Every power supply we sell must show its ratings: input range and current, five output voltages with their currents, total power, and the safety marks. 200,000 labels are needed a year.

The label goes on the outside of a galvanised steel cover. In mm from the cover's left edge and its fan end:
- flat steel from x 1.6 to 79.9;
- a fan notch ends at y 22;
- another label starts at y 81.5, and air slots at y 82.5; neither may be covered.

The supply slides into a close-fitting tray, so the label may add no more than 0.2 to the height and must not catch. The steel gets warm in continuous use, and the print has to stay readable for the life of the server.

Polyester film keeps its size and print on warm steel, where paper would brown and tear as the supply slides in. At 0.1 thick it uses half the height allowed. It has adhesive on its back and is cut on a steel-rule die.

The table of outputs needs area, so the label takes most of the free field: 70 × 52. Placed at x 4 to 74 and y 29 to 81, it stays on flat steel, 2.4 from the nearer bend, 7 from the fan's notch and 0.5 from the next label. That last gap is small and relies on careful placing. Corners of R2.5 are less likely than square ones to lift when the cover rubs along the tray.

CAD program (OpenSCAD, mm):

```openscad
// Rating label. The origin is the middle of its printed face, 39 from the cover's left edge and 55 from its fan end.
// The print faces down, and the adhesive is on top, at z = 0.1.

$fn = 96;

LABEL_T = 0.1;
size = [70, 52];
radius = 2.5;

linear_extrude(LABEL_T)
    offset(r = radius)
        square([size.x - 2 * radius, size.y - 2 * radius], center = true);
```
